- Floor of a slide's carriage: carries a tool table past a fixed cover that runs through the carriage.
- Datum: carriage centre, and the top of the bracket below.
- Bracket: 40 along the travel, 48 across. M4 screws at (±13, ±17); two 4 mm dowels at (0, ±17) set the position.
- Spacers on top: one stack each side, 92 long, from 35 to 46 mm off centre.
- Four M4 screws come down through the stacks at (±21, ±40) and end here. Their tips hang below to trip switches.
- The tool's M5 bolts pass at (±40, ±40), with nuts underneath.
- Side covers end 1 mm below the datum height. The top cover's lips hang 4.7 mm above it and can sag 1.3.
- Load: 10 kg, and 340 N along the travel, 15 mm up.
- 200 a year, chips about.

The gap under the cover's lips sets the thickness. Of 4.7 mm, a leaning hand can take 1.3, which leaves 3.4. A 4 mm plate would rub; 3 mm keeps 0.4 at worst.

That is enough for the load. Half the payload, 50 N, hangs 16 mm outside the bracket on each side. Counting only the bracket's 40 mm length, the stress is 800 / 60 = 13 MPa. The two dowels could take the thrust alone at 340 / 25.1 = 14 MPa.

The plate is S235, laser-cut 92 mm square with 3 mm corner chamfers. Threads and dowel holes are finished in one set-up on the mill, then it is blackened. The dowel holes are 4.03 mm, a slip fit.

The stack screws get M4 threads straight in the plate, so no nuts are needed there. With 3 mm of thread they are limited to 1.5 N m and need thread locker.

The model, in build123d:

```python
"""Lower plate."""

from build123d import *

SHEET_T = 3
CLEAR = {2.5: 2.9, 3: 3.4, 4: 4.5, 5: 5.5, 6: 6.6}
TABLE, TABLE_CHAMFER = 92, 3
TOOL_SQUARE = 80
TOOL_M = 5
STACK_PITCH = 42
STACK_M = 4
TOWER_HOLES = (26, 34)
TOWER_M = 4
DOWEL_D = 4
DOWEL_PLAY = 0.03
SIDES = (-1, 1)


def corners(a, b):
    return [(i * a / 2, j * b / 2) for i, j in ((-1, -1), (1, -1), (1, 1), (-1, 1))]


TOOL_POINTS = corners(TOOL_SQUARE, TOOL_SQUARE)
STACK_POINTS = corners(STACK_PITCH, TOOL_SQUARE)
TOWER_POINTS = corners(*TOWER_HOLES)
DOWEL_POINTS = [(0, s * TOWER_HOLES[1] / 2) for s in SIDES]


def table_outline():
    with BuildSketch() as outline:
        Rectangle(TABLE, TABLE)
        chamfer(outline.vertices(), TABLE_CHAMFER)
    return outline.sketch


outline = table_outline()
with BuildPart() as plate:
    extrude(outline, SHEET_T)
    for points, d in ((TOOL_POINTS, CLEAR[TOOL_M]), (STACK_POINTS, STACK_M), (TOWER_POINTS, CLEAR[TOWER_M]), (DOWEL_POINTS, DOWEL_D + DOWEL_PLAY)):
        with Locations(*points):
            Hole(d / 2)

result = plate.part
```
